- Closes the underside of a machine's base and serves as its common earth point.
- Datum: x = 0 on the middle line; y = 0 lies 305 mm behind the side rails' front ends, y to the rear.
- Side rails: ledges from x = ±362 to ±402, y = -305 to 301, with M4 threads at x = ±383, y = -295, -100, 100 and 285.
- Four rubber mounts, 40 mm across, press from below at x = ±330, y = -270 and 220. Their M8 studs screw into cross bars above.
- Two bought cable sleeves snap into 63 mm holes at (110, 160) and (-130, 160).
- Five M4 earth screws: (345, 265), (280, 265), (250, -200) and (±260, 150).
- Air must enter near the front.
- Each mount carries 35 kg. Indoor use. 300 a year.

Earth wires meet here at five screws, so the plate must conduct and hold threads. I use 4 mm S235, laser-cut and zinc-plated. An M4 thread gets 4 / 0.7, more than five turns, without nuts.

The plate runs to the rails' outer faces, 804 × 606 mm, and weighs about 15 kg. 

At each mount the plate is squeezed between rubber and cross bar. The 35 kg passes straight through its thickness and doesn't bend it. The stud holes are 9 mm, to take up error between the plate and the threads in the bars.

Twenty-four slots of 60 × 5 mm let air in near the front. They are cut in the same pass as the outline. The sheet is too large to tumble, so both faces have their edges broken with a cutter before plating.

The model, in CadQuery:

```python
"""Bottom plate. x and y as in the brief; z = 0 is the face of the machine's deck, 105 mm over this plate's upper face."""

import cadquery as cq

LEFT, RIGHT = -1, 1
BOTH = (-1, 1)
CLEARANCE = {4: 4.5, 8: 9.0}
CAB_W = 700
TUBE = 40
LEG_X = (CAB_W - TUBE) / 2
BASE_H, BASE_X, BASE_FRONT, BASE_REAR = 105, 402, -305, 301
BOTTOM_T = 4
LOWER_BARS = (-270, 220)
DUCT_AT = {"power": (110, 160), "signal": (-130, 160)}
DUCT_D = 63

BOTTOM_SCREWS = [(s * 383, y) for s in BOTH for y in (-295, -100, 100, 285)]
EARTH_SCREW_D = 4
BOTTOM_EARTHS = {"mains": (345, 265), "rear": (280, 265), "front": (250, -200), LEFT: (-260, 150), RIGHT: (260, 150)}


def make_bottom_plate():
    return (
        cq.Workplane("XY", origin=(0, 0, -BASE_H))
        .moveTo(0, (BASE_FRONT + BASE_REAR) / 2)
        .rect(2 * BASE_X, BASE_REAR - BASE_FRONT)
        .extrude(-BOTTOM_T)
        .edges("|Z")
        .fillet(2)
        .pushPoints([(x, y) for x in range(-280, 281, 80) for y in (-245, -233, -221)])
        .slot2D(60, 5)
        .cutBlind(-BOTTOM_T)
        .pushPoints(BOTTOM_SCREWS)
        .hole(CLEARANCE[4])
        .pushPoints([(s * LEG_X, y) for s in BOTH for y in LOWER_BARS])
        .hole(CLEARANCE[8])
        .pushPoints(list(DUCT_AT.values()))
        .hole(DUCT_D)
        .pushPoints(list(BOTTOM_EARTHS.values()))
        .hole(EARTH_SCREW_D)
    )


result = make_bottom_plate()
```
